One person pulls a folded barbecue trolley along by this handle, and lifts one end of it into a car. Its two ends meet flat steel plates on the barbecue's side wall, 22 mm wide and 3 mm thick, with centres 320 mm apart at the same height. The grip must lie level between them, 150 to 250 mm above the plates' centres, so that a hand reaches it over the side of the box, and nothing may stand out more than 200 mm from the plates. Count on the whole weight, 170 N, hanging from the middle of the grip. It lives outdoors, and 20,000 are made a year.

A tube bent in one piece gives a smooth grip with no joint in the hand. I choose S235 tube, 19.05 mm across with a 1.2 mm wall.

From each plate the tube runs 139 mm straight out, then rises 190 mm at 82 degrees to the level grip. The grip's centre ends up 188 mm above the plates and 165 mm out, and the tube's outside reaches 175 mm. Lifting bends the tube most at the plates: 170 x 165 / 2 = 14 Nm an arm, over a section modulus of 283 mm³, is 50 MPa. S235 yields at 235.

All four bends have a 55 mm centre-line radius, nearly three diameters, so one bending tool makes them without wrinkles. The shortest straight between bends is 87 mm, which leaves the clamp a good hold. The ends are cut square to butt on the plates, where they are welded before powder coating.

CAD program (CadQuery, mm):

```python
"""Tow handle."""

from math import cos, radians, sin
import cadquery as cq


def polar(length, angle, start=(0, 0)):
    return (start[0] + length * cos(radians(angle)), start[1] + length * sin(radians(angle)))


TUBE_WALL = 1.2
RAIL_D, RAIL_Y, RAIL_R = 19.05, 160, 55
TOW_OUT = 139
TOW_UP = 190
TOW_ANGLE = 82


def tow_path():
    x, z = polar(TOW_UP, TOW_ANGLE, (TOW_OUT, 0))
    half = [(0, -RAIL_Y, 0), (TOW_OUT, -RAIL_Y, 0), (x, -RAIL_Y, z)]
    return half + [(x, -y, z) for x, y, z in reversed(half)]


points = tow_path()

path = cq.Wire.makePolygon([cq.Vector(*p) for p in points]).fillet(RAIL_R)

rail = (
    cq.Workplane("YZ", origin=points[0])
    .circle(RAIL_D / 2)
    .circle(RAIL_D / 2 - TUBE_WALL)
    .sweep(cq.Workplane(obj=path))
)

result = rail
```
